- Hangs from a node of a finger chain and holds the support on the finger's middle bone. Used in pairs on three fingers of a hand exoskeleton; 120 a year.
- Upper M3 pin (datum): the pair straddles a 4 mm link with 4.4 mm between the bars, and runs inside two outer bars whose inner faces are 10.8 mm apart.
- Lower M3 pin, 32 mm away: the pair straddles a 4 mm blade. The blade stands on a base 18 mm wide, whose top is 7.5 mm below the pin.
- A small hand needs the same bar with the pins about 16 mm apart.
- Load on the pair: 253 N, push or pull, with the finger blocked at stall.
- Both joints must swing freely.

Between the inner gap and the outer bars there is (10.8 − 4.4) / 2 = 3.2 mm for each bar. A thickness of 3 fills that and leaves 0.2 to swing.

Each bar carries half of 253 N. Beside a 3.1 hole in an 8 mm width that is 126.5 / (4.9 × 3) = 8.6 MPa, and the pin presses on the hole, which the lead-ins shorten to 2.4, with 126.5 / (3 × 2.4) = 17.6 MPa. PLA bears about 45. Over 32 mm the pair buckles only near 1,000 N, so the bar stays straight and plain.

A third hole, halfway along, gives the 16 mm setting. It goes on the upper pin, and the spare half stands up above the node. On the lower pin the bar would reach 16 + 4 = 20 mm below it, into the support's base.

The bar is printed flat and solid, with the beads along the pull. All three holes are drilled to 3.1 for a free fit on M3.

The model, in build123d:

```python
"""Drop bar."""

from build123d import *

BAR_W = 8
BAR_T = 3
PIVOT, PIVOT_LEAD_IN = 3.1, 0.3  # drilled, and runs on an M3 screw
DROP = 32


def bore_tool(d, length, mouth, depth):
    """What a hole along z takes away, centred, with a lead-in at both ends."""
    half = [(0, 0), (d / 2, 0), (d / 2, length / 2 - depth), (mouth / 2, length / 2), (0, length / 2)]
    with BuildPart() as tool:
        with BuildSketch(Plane.XZ):
            Polygon(*half, align=None)
            mirror(about=Plane.XZ)
        revolve(axis=Axis.Z)
    return tool.part


def pivot_tool(length, d=PIVOT):
    return bore_tool(d, length, d + 2 * PIVOT_LEAD_IN, PIVOT_LEAD_IN)


length = DROP
thick = BAR_T
spares = [DROP / 2]

hole = pivot_tool(thick)
with BuildPart() as link:
    with Locations((length / 2, 0)):
        Box(length + BAR_W, BAR_W, thick)
    with Locations(*[(x, 0) for x in (0, *spares, length)]):
        add(hole, mode=Mode.SUBTRACT)

result = link.part
```
